- Closes the top of a cutting robot's body and carries a cable anchor and two switch blocks.
- Datum: shoulder axis, x to the rear.
- Six M5 threaded columns: (-25, ±58), (51, ±131), (102, ±131). A crank sweeps 9 above their tops.
- Skin below: radius 78 about the axis, flanks at 39° to x, sides at y = ±140.2, back at x = 164. Sparks must fall clear of it.
- A 50 mm sleeve turns on the axis.
- Anchor at (103, 0): M4 screws from below at x = 91 and 115; a 1.6 core passes between. It pushes down with 40 N, 100 N at most.
- Blocks at (123.3, 67.9) turned 136°, and (32.2, 99.6) turned 188.1°. In each block's axes: M3 screws from below at (-7, ±8.5), 4.3 sleeving at (-3, 0).
- M4 earth stud at (130, 100).
- 1,000 a year.

Stiffness sets the thickness, because the anchor pushes down midway between two columns 262 mm apart. As a beam 140 mm wide, 3 mm steel sags about 0.2 mm under 40 N. In 1.2 mm sheet it would be some 15 times as much, and would come off the torch's height. Three millimetres also leaves 6 mm under the crank.

A flat plate of S235 needs no bending: it is laser cut, the earth stud's hole is drilled, and it is powder coated black. The stud's hole and a 12 mm circle round it on the underside are masked, because the lid's earth needs bare steel under the stud's toothed washer. It follows the skin's plan, 4 mm larger at the nose and 2 mm at sides and back, so that sparks drop clear of the joint.

The sleeve's hole is 52 mm. A gap of 1 mm all round keeps most dust out without rubbing. The core gets a 5 mm hole and the sleeving 4.5 mm. Screw holes have normal clearance, and the block and anchor screws come from below, so their heads stay out of the crank's way.

CAD program (CadQuery, mm):

```python
"""Lid."""

import math
import cadquery as cq

CRANK = 120
ARM_ANGLE = 65.5
ARM_HOME = 46
ELBOW_LEAST = 24
SKIN = 1.2
NOSE_R = 78
CHEEK = 39
SIDE_Y = 139
BACK_X = 164
STRIP_Y = SIDE_Y + SKIN
LID_T = 3
COLUMNS = [(x, side * y) for x, y in ((-25, 58), (51, 131), (102, 131)) for side in (-1, 1)]
LID_EARTH = (130, 100)
SLEEVE_D = 50
Z_CABLE = (103, 0)
CRANK_HUB = 34
CRANK_TIP = 16
COVER_W = 57
STRIKER_X, STRIKER_Y = 134.5, COVER_W / 2 + 1                         # where the arm presses the shoulder's home switch, along and across the arm
BLOCK = 24
CLEAR = {2: 2.4, 3: 3.4, 4: 4.5, 5: 5.5, 6: 6.6, 8: 9}


def point(place, x=0, y=0):
    """Where a point of a placed piece lies."""
    return (place * cq.Location((x, y, 0))).toTuple()[0][:2]


def turned(angle, x, y):
    """A place at (x, y), turned about the shoulder axis."""
    return cq.Location((0, 0, 0), (0, 0, 1), angle) * cq.Location((x, y, 0))


def nose_plan(nose, side):
    """The front of the body's plan on the +y side: the nose round the shoulder axis, a cheek and its crease."""
    sin, cos = math.sin(math.radians(CHEEK)), math.cos(math.radians(CHEEK))
    return [(-nose / sin, 0), ((side * cos - nose) / sin, side)]


CRANK_TAPER = math.degrees(math.asin((CRANK_HUB - CRANK_TIP) / CRANK))
BLOCKS = {"shoulder": turned(ARM_HOME + 90, -STRIKER_Y - BLOCK / 2, -STRIKER_X),
          "elbow": turned(ARM_ANGLE + ELBOW_LEAST + 90 + CRANK_TAPER, -CRANK_HUB - BLOCK / 2, -94)}
BLOCK_SCREWS, BLOCK_WIRE = [(-7, -8.5), (-7, 8.5)], (-3, 0)
ANCHOR_SCREWS = [(Z_CABLE[0] + dx, Z_CABLE[1]) for dx in (-12, 12)]

tip, crease = nose_plan(NOSE_R + 4, STRIP_Y + 2)
back = (BACK_X + 2, STRIP_Y + 2)

part = (
    cq.Workplane("XY")
    .polyline([tip, crease, back, (back[0], -back[1]), (crease[0], -crease[1])])
    .close()
    .extrude(LID_T)
    .edges("|Z").edges(">>X[1]").fillet(3)
    .edges("|Z and >X").fillet(2)
    .edges("|Z and <X").fillet(NOSE_R + 4)
)

part = (
    part.faces(">Z").workplane(origin=(0, 0, 0))
    .pushPoints([(0, 0)]).hole(SLEEVE_D + 2)
    .pushPoints(COLUMNS).hole(CLEAR[5])
    .pushPoints([Z_CABLE]).hole(5)
    .pushPoints(ANCHOR_SCREWS).hole(CLEAR[4])
    .pushPoints([LID_EARTH]).hole(4)
)
for place in BLOCKS.values():
    part = (
        part.pushPoints([point(place, *p) for p in BLOCK_SCREWS]).hole(CLEAR[3])
        .pushPoints([point(place, *BLOCK_WIRE)]).hole(4.5)
    )

result = part
```
